A solid copper wire, 0.4 to 0.57 mm thick in insulation of 0.8 to 1.1 mm, has to be joined to a circuit board without stripping or solder, by pushing it sideways with about 25 N into this contact. Taking the board's surface as datum, the wire comes to rest with its centre about 7.2 mm above it; the contact stands in a 0.95 mm plated hole through the 1.6 mm board, passes a 2.3 x 0.5 mm slot in a cover between 4.8 and 5.85 mm, and has free height up to 9.6 mm. Neighbours follow at 2.7 mm pitch, each joint carries 1.5 A indoors, and 8,000,000 are made yearly on press tools that cannot punch a slot narrower than 0.8 of the strip.

The contact is a flat slotted blade, punched from 0.38 mm phosphor bronze and tin plated. Its slot is 0.32 mm wide, 0.84 of the strip, so it can be punched and is still narrower than the thinnest copper.

A V mouth 1.2 mm wide takes in the thickest insulation, and its edges start the cut. The slot is 4.4 mm deep in a blade 9.1 mm high, so the wire rests 2.5 mm above the slot's root, on tines long enough to spring. A 0.57 mm wire leaves a small set in them, so only the same or a thicker wire may follow it.

The blade is 2.2 mm wide, which leaves 0.5 mm to its neighbour, and its shoulders pass the 25 N to the board. The tail measures 1.04 mm across its corners, 0.09 mm more than the hole. A slotted eye lets it give, so it holds by a press fit.

CAD program (CadQuery, mm):

```python
"""IDC contact."""

import cadquery as cq

WALL = 1.05
IDC_T = 0.38
IDC_W, IDC_TIP_W, IDC_L, IDC_SLOT, IDC_SLOT_L, IDC_MOUTH, IDC_LEAD = 2.2, 1.8, 9.1, 0.32, 4.4, 1.2, 0.7
IDC_TAIL_W, IDC_TAIL_L, IDC_EYE_L = 0.97, 1.55, 1.2  # press-fit tail to IEC 60352-5, 0.09 tight across its corners
DECK_Y = 4.8


def idc_corners():
    """An IDC's outline as x, y and corner radius; its shoulders stand on the board at y = 0."""
    half = [(IDC_TAIL_W / 4, -IDC_TAIL_L, 0.15), (IDC_TAIL_W / 2, -IDC_EYE_L, 0.4), (IDC_TAIL_W / 2, 0, 0.05), (IDC_W / 2, 0, 0.2),
            (IDC_W / 2, DECK_Y + WALL, 2), (IDC_TIP_W / 2, IDC_L, 0.15)]
    return half + [(-x, y, r) for x, y, r in reversed(half)]


blade = cq.Sketch().face(cq.Wire.makePolygon([cq.Vector(x, y, 0) for x, y, _ in idc_corners()], close=True))
for x, y, radius in idc_corners():
    blade = blade.vertices(cq.selectors.NearestToPointSelector((x, y, 0))).fillet(radius).reset()

idc = cq.Workplane("XY", origin=(0, 0, -IDC_T / 2)).placeSketch(blade).extrude(IDC_T)

# the V cuts the insulation, the long tines spring against the copper; the V's coined edges are square
tip = cq.Workplane("XY", origin=(0, IDC_L, -IDC_T / 2))
slot = tip.slot2D(2 * IDC_SLOT_L, IDC_SLOT, 90).extrude(IDC_T)
mouth = (
    tip.polyline([(-IDC_MOUTH / 2, 0), (-IDC_SLOT / 2, -IDC_LEAD), (IDC_SLOT / 2, -IDC_LEAD), (IDC_MOUTH / 2, 0)])
    .close()
    .extrude(IDC_T)
)

# the eye lets the tail spring
eye = cq.Workplane("XY", origin=(0, -IDC_EYE_L / 2, -IDC_T / 2)).slot2D(IDC_EYE_L, IDC_SLOT, 90).extrude(IDC_T)

result = idc.cut(slot).cut(mouth).cut(eye)
```
